Torque of up to 66 N m, in both directions, has to pass from a gearbox to a wheel that runs on its own bearings, so the shaft carries no weight. Distances are from the inner end of the gearbox's hollow output, which has a 25 mm bore 72 mm long and a keyway for a key of 8 × 7 × 50 mm. From 73 to 122 mm the shaft runs inside a fixed tube of 36 mm bore, through which it is put in and taken out. At 123.5 mm it meets the wheel's 6 mm drive disc, which has a central M6 screw and three 6 mm dowels, 12 mm long, on a 25 mm circle. About 1 mm of axial float is wanted; 400 a year, indoors.

The shaft needs only torsional strength, and it must pass through a 36 mm tube. I turn it from 42CrMo4, 122.5 mm long, starting 1 mm inside the gearbox bore.

The first 72 mm are 24.98 mm in diameter, a sliding fit. The step to 30 mm comes 1 mm clear of the gearbox output, so the shaft can float and never loads the bearings endways. The keyway is 4 mm deep; counting only the 21 mm of steel left, the stress is 16 × 66,000 / (π × 21³) = 36 MPa.

The last 20 mm widen to 35 mm, because the dowels reach out to a 31 mm circle and need 2 mm of steel round them. Each dowel takes 66,000 / (3 × 12.5) = 1,760 N, or 62 MPa in shear. Their holes, 7 mm deep, are reamed through disc and shaft together, so all three share the load. An M6 thread in the end, 14 mm deep, holds the disc on.

The part in CadQuery (millimetres):

```python
"""Drive shaft. z = 0 is its inner end, 1 mm inside the gearbox output, and z runs out to the wheel's disc: the brief's distances are z + 1.
SHAFT_IN, SHAFT_SHOULDER, WHEEL_IN and SHAFT_END are measured from the middle between the two wheels."""

from math import cos, radians, sin
import cadquery as cq

PITCH = {3: 0.5, 4: 0.7, 5: 0.8, 6: 1, 8: 1.25}
LEAD_IN = 0.5
SHAFT_THREAD = (6, 14)
WHEEL_W = 40
TRACK = 528
CAP_PCD = 25
WHEEL_IN = (TRACK - WHEEL_W) / 2
CORE_RECESS = 5.5
DOWEL_D = 6
DOWEL_HOLE = 7
SHAFT_FLOAT = 1
CORE_FLOOR = WHEEL_W - CORE_RECESS
SHAFT_D, SHAFT_NECK_D, SHAFT_HEAD_D, SHAFT_HEAD, SHAFT_IN, SHAFT_SHOULDER = 25, 30, 35, 20, 156, 227
AXLE_KEY, AXLE_KEY_DEPTH, AXLE_KEY_AT = (8, 7, 50), 4, 35  # DIN 6885 A
SHAFT_END = WHEEL_IN + CORE_FLOOR
UP = (0, 0, 1)
REAR = (1, 0, 0)


def polar(r, angle, centre=(0, 0)):
    return centre[0] + r * cos(radians(angle)), centre[1] + r * sin(radians(angle))


def circle(pcd, count, start=0, centre=(0, 0)):
    return [polar(pcd / 2, start + 360 * k / count, centre) for k in range(count)]


SHAFT_DOWELS = circle(CAP_PCD, 3, 60)


def turn(points):
    """A round piece about z, from the (diameter, z) corners of its half section."""
    return cq.Workplane("XZ").polyline([(d / 2, z) for d, z in points]).close().revolve(360, (0, 0, 0), (0, 1, 0))


def blind(d, depth, start):
    """A drilled hole, down from start, that ends in the drill's point."""
    return turn([(0, 0), (d, 0), (d, -depth), (0, -depth - 0.3 * d)]).translate(start)


def tapped(m, depth, start):
    """A blind thread, drilled three pitches deeper."""
    drill, drilled = m - PITCH[m], depth + 3 * PITCH[m]
    return turn([(0, 0), (m, 0), (m, -depth), (drill, -depth), (drill, -drilled), (0, -drilled - 0.3 * drill)]).translate(start)


def keyway(size, radius, depth, z):
    """A closed keyway on the +x side of a shaft along z."""
    plane = cq.Plane(origin=(radius - depth, 0, z), xDir=UP, normal=REAR)
    return cq.Workplane(plane).slot2D(size[2], size[0]).extrude(depth + 1)


SHAFT_L = SHAFT_END - SHAFT_IN

c, seat_d, shoulder, head = LEAD_IN, SHAFT_D - 0.02, SHAFT_SHOULDER + SHAFT_FLOAT - SHAFT_IN, SHAFT_L - SHAFT_HEAD
part = (
    turn([(0, 0), (seat_d - 4 * c, 0), (seat_d, 2 * c), (seat_d, shoulder), (SHAFT_NECK_D, shoulder), (SHAFT_NECK_D, head - 5), (SHAFT_HEAD_D, head),
          (SHAFT_HEAD_D, SHAFT_L - c), (SHAFT_HEAD_D - 2 * c, SHAFT_L), (0, SHAFT_L)])
    .cut(keyway(AXLE_KEY, SHAFT_D / 2, AXLE_KEY_DEPTH, AXLE_KEY_AT))
    .cut(tapped(*SHAFT_THREAD, (0, 0, SHAFT_L)))
)
for x, y in SHAFT_DOWELS:
    part = part.cut(blind(DOWEL_D, DOWEL_HOLE, (x, y, SHAFT_L)))

result = part
```
